Two sealed lead-acid batteries, each 260 × 170 × 215 mm and 21 kg, stand side by side across a self-propelled wrapper with 7 mm between them, and need a tray that keeps them in place through hard stops and van rides of 1 g. With the middle of the pair as datum, the tray is welded onto two flat steel channels that run fore and aft from 108 to 254 mm at each side; a bulkhead stands 139 ahead, and 140 behind is free. Two M6 rods rise through the gap, 80 ahead of the middle and 80 behind it, and pull a clamp down on the batteries, which want air from below while they charge; 500 trays a year.

A shallow pan does it: 3 mm S235, laser-cut with four rims folded up, welded to the channels beneath. The corners stay open, so they need no welding and drain.

The pair measures 260 × 347 mm. Inside the rims I leave 4 mm on every side, which is also the bends' inner radius, so the batteries stand on the flat and not on the curve. Outside, the pan is 274 mm long and stays 2 mm clear of the bulkhead.

The rims are 32 mm high over all. If 42 kg pushes at 1 g on the upper edge of one long rim, 412 N × 29 mm on a modulus of about 519 mm³ is 23 MPa.

Under each battery a 200 × 110 window lets air in and still leaves a ledge of at least 26 mm all round. Between the windows two 8.7 mm holes take self-clinching M6 nuts for the rods, so nobody has to hold a nut under the tray.

The model, in build123d:

```python
"""Battery tray."""

from build123d import *

T1 = 1.21
T2 = 1.9
T3 = 3.04
T5 = 4.76
T6 = 6.35
BEND_R = {T1: 5, T2: 2, T3: 4, T5: 6, T6: 11}
CLINCH = {4: (5.4, 0.9, 7.9, 2), 6: (8.7, 0.9, 11, 4), 10: (14, 2.2, 17.4, 7.5)}  # self-clinching nuts: hole, shank, body, its height
BATTERY_L = 260
BATTERY_W = 170
BATTERY_X = -232
BATTERY_GAP = 7
TRAY_RIM = 32
TRAY_NUT_D = CLINCH[6][0]
TIE_RODS = [(BATTERY_X + dx, 0) for dx in (-80, 80)]


def outline(corners, mode=Mode.ADD):
    """A polygon in the open sketch; a corner (u, v, r) is rounded."""
    face = Face(Wire.make_polygon([c[:2] for c in corners]))
    if face.normal_at().Z < 0:
        face = Face(Wire.make_polygon([c[:2] for c in corners[::-1]]))
    for u, v, radius in (c for c in corners if len(c) == 3):
        face = face.fillet_2d(radius, [face.vertices().sort_by_distance((u, v, 0))[0]])
    return add(face, mode=mode)


def folded(corners, t):
    """The section of a bent sheet in the open sketch. The corners trace one face, with the metal on their left; (u, v, r) is a rolled corner."""
    points, near, far = [Vector(*c[:2]) for c in corners], [], []
    ways = [(b - a).normalized() for a, b in zip(points, points[1:])]
    for corner, p, before, after in zip(corners, points, [ways[0], *ways], [*ways, ways[-1]]):
        q = p + Vector(0, 0, t).cross(before + after) / (1 + before.dot(after))
        turn, r = before.cross(after).Z, corner[2] if len(corner) == 3 else BEND_R[t]
        radii = ((), ()) if abs(turn) < 1e-6 else ((r + t,), (r,)) if turn > 0 else ((r,), (r + t,))
        near.append((p.X, p.Y, *radii[0]))
        far.append((q.X, q.Y, *radii[1]))
    return outline(near + far[::-1])


x, y, rim = BATTERY_L / 2, BATTERY_W + BATTERY_GAP / 2, BEND_R[T3] + T3
with BuildPart() as part:
    for plane, half, length in ((Plane.YZ, y + rim, x - 5), (Plane.XZ, x + rim, y - 5)):
        with BuildSketch(plane):
            folded([(-half, TRAY_RIM), (-half, 0), (half, 0), (half, TRAY_RIM)], T3)
        extrude(amount=length, both=True)
    with Locations(*[(x - BATTERY_X, y) for x, y in TIE_RODS]):
        Hole(TRAY_NUT_D / 2)
    with BuildSketch():
        with GridLocations(0, BATTERY_W, 1, 2):
            RectangleRounded(BATTERY_L - 60, BATTERY_W - 60, 20)
    extrude(amount=T3, mode=Mode.SUBTRACT)

result = part.part
```
